A 10 kg battery slides into a vehicle through a rear door, on slippery runners, against a stop at its far end. Something must keep it from sliding back out.

Datum: the battery's rear face, on the vehicle's centreline, at the top of the base plate.
- The battery has two M6 threads in that face, 25 mm to each side and 38 mm up.
- The base plate has two M5 threads, 48 mm to each side and 15 mm behind the face.
- The closed door's lower lip starts 13.5 mm up and comes within 19 mm of the battery. The door's skin is 33.5 mm behind it.
- A rim 12 mm high stands along the base plate's rear edge. Its inner face is 27.25 mm behind the battery, and the part is lifted over it.
- Load: the battery pushing rearward at 1 g, 98 N, when a van pulls away.
- One person removes it with hand keys, reaching through the doorway.
- 200 a year.

Two sets of threads, one upright and one flat, call for an angle. I laser-cut it from 3 mm galvanised sheet and fold it once; the zinc on the sheet saves a coating.

The foot reaches 24 mm back and lies flat on the base. With its screw heads it stands 8 mm high, so it passes below the door's lip. The upright is 55 mm tall and lies against the battery.

98 N at 38 mm gives 3.7 Nm at the fold. Over a width of 120 mm and 3 mm of thickness that is 21 MPa.

The upright's holes are 6.6 mm, which takes up 0.3 mm sideways and in height, but no error in where the battery stops. Only the foot's holes give in that direction. Round ones of 5.5 mm would give 0.25 mm, and the battery's length alone can be 0.5 mm out: the foot's screws might then miss their threads. So the foot has slots 5.5 mm wide and 8.5 mm long, running fore and aft. They give 1.75 mm each way, and the foot still stays 1.5 mm clear of the rim. The battery pushes along the slots, so the foot's two screws hold it by friction: at a coefficient of 0.15, 98 N takes 330 N of clamping from each, and a tightened M5 gives several kN. All four screws face the doorway or point up behind it, so they can be reached without moving anything else.

The part in FreeCAD (millimetres):

```python
"""Retainer."""

import math

import FreeCAD as App
import Part
from FreeCAD import Vector

AHEAD = Vector(0, 1, 0)
SIDES = (-1, 1)  # left, right

CLEAR = {2.5: 2.9, 3: 3.4, 4: 4.5, 5: 5.5, 6: 6.6, 8: 9, 12: 13.5}
BRACKET_T = 3
RETAINER = (120, 24, 55)
RETAINER_FOOT_HOLES = [(s * 48, -15) for s in SIDES]
RETAINER_SLOT = 8.5  # length of the foot's slots
RETAINER_SCREWS = [(s * 25, 38) for s in SIDES]


def folded(width, depth, height, thickness):
    """The section of a folded sheet, on the plane of its left end. The fold's inside radius is the thickness."""
    x = -width / 2
    inner, outer = thickness, 2 * thickness
    c = math.sqrt(0.5)

    def bend(radius):
        """The middle of the fold's arc."""
        return Vector(x, -outer + radius * c, outer - radius * c)

    a = Vector(x, -depth, 0)
    b = Vector(x, -outer, 0)
    d = Vector(x, 0, outer)
    e = Vector(x, 0, height)
    f = Vector(x, -thickness, height)
    g = Vector(x, -thickness, outer)
    h = Vector(x, -outer, thickness)
    i = Vector(x, -depth, thickness)
    edges = [
        Part.LineSegment(a, b).toShape(),
        Part.Arc(b, bend(outer), d).toShape(),
        Part.LineSegment(d, e).toShape(),
        Part.LineSegment(e, f).toShape(),
        Part.LineSegment(f, g).toShape(),
        Part.Arc(g, bend(inner), h).toShape(),
        Part.LineSegment(h, i).toShape(),
        Part.LineSegment(i, a).toShape(),
    ]
    return Part.Face(Part.Wire(edges))


def slot(x, y, length, width, depth):
    """A slot along y, centred on x, y, that rises depth from the XY plane."""
    r = width / 2
    s = length / 2 - r
    a, b = Vector(x + r, y - s, 0), Vector(x + r, y + s, 0)
    c, d = Vector(x - r, y + s, 0), Vector(x - r, y - s, 0)
    edges = [
        Part.LineSegment(a, b).toShape(),
        Part.Arc(b, Vector(x, y + s + r, 0), c).toShape(),
        Part.LineSegment(c, d).toShape(),
        Part.Arc(d, Vector(x, y - s - r, 0), a).toShape(),
    ]
    return Part.Face(Part.Wire(edges)).extrude(Vector(0, 0, depth))


retainer = folded(*RETAINER, BRACKET_T).extrude(Vector(RETAINER[0], 0, 0))

# slots take up the error in where the battery stops
for x, y in RETAINER_FOOT_HOLES:
    retainer = retainer.cut(slot(x, y, RETAINER_SLOT, CLEAR[5], BRACKET_T))

for x, z in RETAINER_SCREWS:
    retainer = retainer.cut(Part.makeCylinder(CLEAR[6] / 2, BRACKET_T, Vector(x, -BRACKET_T, z), AHEAD))

result = retainer
Part.show(result)
```
